- The wheel on which a spray carriage runs inside an aluminium channel rail. Some rollers carry it on the lower flange, others hold it down from the upper one.
- The rail has 46.8 mm between its flanges and is 20.2 mm deep from web to lip. Screw heads stand 2.8 mm in from the web at the joints.
- Measured from the web, the bearing sits between 9.5 and 15.5 mm. It is a sealed 626: bore 6, outside 19, width 6 mm. A 9.4 mm spacer reaches its inner ring from the lip side.
- Load: carriage and payload weigh 330 N. On uneven rails two rollers may carry it all, 165 N each.
- Speed: 1.5 m/s, outdoors, with no greasing.
- Thirty are needed a year.

A roller may touch only one flange, or it would scrub against the other. At 45 mm it leaves 1.8 mm free in the 46.8 mm rail. At 1.5 m/s it turns at about 640 rpm, which a small sealed bearing does easily.

Acetal runs dry on bare aluminium and doesn't wear a groove into the flange. The tread is 12 mm wide with chamfered edges, and lies wholly on the flange, clear of the screw heads at the joints.

The bearing is pressed into a seat of 18.92 mm, 0.08 mm under its size, because plastic relaxes and a light fit would work loose. A 3 mm lip stops it on one side, and a groove for a circlip on the other. The lip's 16 mm bore clears the spacer.

Tread and seat are turned in one chucking, so that the roller runs true.

CAD program (FreeCAD, mm):

```python
"""Roller. z = 0 is its face on the lip side, 18.5 mm from the rail's web, and z runs toward the web."""

import FreeCAD as App
import Part
from FreeCAD import Vector

ROLLER_D, ROLLER_W, ROLLER_LIP, ROLLER_BORE = 45, 12, 3, 16
ROLLER_BEARING = (6, 10.2, 19, 6)  # 626
ROLLER_GROOVE_D = 20
ROLLER_GROOVE_W = 1.1
ROLLER_CLIP_AT = ROLLER_LIP + ROLLER_BEARING[3]


def half_section(profile):
    points = [Vector(r, 0, z) for r, z in profile]
    return Part.Face(Part.makePolygon(points + points[:1]))


def stepped(bore, *steps, edge=0.5):
    """Half section of a turned piece from its steps (diameter, from, to), with both ends chamfered."""
    points = [p for d, low, high in steps for p in ((d / 2, low), (d / 2, high))]
    (r0, z0), (r1, z1) = points[0], points[-1]
    return [(bore / 2, z0), (r0 - edge, z0), (r0, z0 + edge), *points[1:-1], (r1, z1 - edge), (r1 - edge, z1), (bore / 2, z1)]


ROLLER_SEAT = ROLLER_BEARING[2] - 0.08
profile = [
    *stepped(ROLLER_BORE, (ROLLER_D, 0, ROLLER_W), edge=1)[:-1],
    (ROLLER_SEAT / 2 + 0.5, ROLLER_W),
    (ROLLER_SEAT / 2, ROLLER_W - 0.5),
    (ROLLER_SEAT / 2, ROLLER_LIP),
    (ROLLER_BORE / 2, ROLLER_LIP),
]

roller = half_section(profile).revolve(Vector(0, 0, 0), Vector(0, 0, 1), 360)
groove = Part.makeCylinder(ROLLER_GROOVE_D / 2, ROLLER_GROOVE_W, Vector(0, 0, ROLLER_CLIP_AT))

result = roller.cut(groove)
Part.show(result)
```
